Two ring magnets hold an 11 kg pump rotor at its height by pulling on this piece, which turns with the shaft at 25,000 rpm. Take the face on which the shaft nut presses as zero. The magnets' pole faces lie at -0.4 and +8.4 mm, with an inner pole from radius 18 to 27 mm and an outer pole from 37 mm outward; a fixed ring surrounds the space at 42.5 mm. The gap to each pole is to be 0.4 mm. The shaft seat is 19.98 mm in diameter, and a shim of 24 mm outside diameter must be clamped at +17.9 mm. If power fails with the pump upside down, the rotor lands here on a bearing's inner ring, 25 to 31 mm across, whose face is at +18.1 mm. The space is dry nitrogen or vacuum, and 1,500 are needed yearly.

It has to be magnetic, strong and true, so it is turned from heat-treated 42CrMo4 and nickel plated, with both pole faces skimmed true to the bore.

The disc is 8 mm thick, which gives the two 0.4 mm gaps. At radius 27 mm it offers 2π x 27 x 8 = 1,357 mm² to the flux, more than the 1,272 mm² of the inner pole, so it does not throttle the magnet. Its 82 mm diameter covers 4 mm of the outer pole and clears the fixed ring by 1.5 mm. Stress at the bore from spinning is about 76 MPa.

A hub 30 mm across rises through the upper magnet to +17.9 mm. Its inner part clamps the shim. The part outside the shim faces the bearing's inner ring across 0.2 mm and is the landing stop. The 20 mm bore slides onto the seat, so the disc comes off at overhaul.

The part in CadQuery (millimetres):

```python
"""Thrust disc."""

import cadquery as cq

FLOAT = 0.2
SHIM = 0.5  # both shims are picked to the bearing pair's true width: one clamps the outer rings, the other sets the float
DISC_R = 41
DISC_T = 8
LOW_BEARING = (12.5, 21, 9)
Z_DISC = 129.4
Z_YOKE_TOP = 166
Z_PAIR_TOP = Z_YOKE_TOP - SHIM
Z_PAIR = Z_PAIR_TOP - 2 * LOW_BEARING[2]
SEAT_R = 10
HUB_R = 15
EDGE = 0.4  # square outside corners are broken by this

# Disc
piece = cq.Workplane("XY").circle(DISC_R).extrude(DISC_T).edges("%CIRCLE").chamfer(EDGE)

# Hub, up to the float below the bearing pair
piece = piece.union(
    cq.Workplane("XY")
    .circle(HUB_R)
    .extrude(Z_PAIR - FLOAT - Z_DISC)
    .faces(">Z")
    .edges()
    .chamfer(EDGE)
)

# Bore, broken at both ends
result = (
    piece.faces(">Z")
    .workplane()
    .hole(2 * SEAT_R)
    .edges(cq.selectors.RadiusNthSelector(0))
    .chamfer(EDGE)
)
```
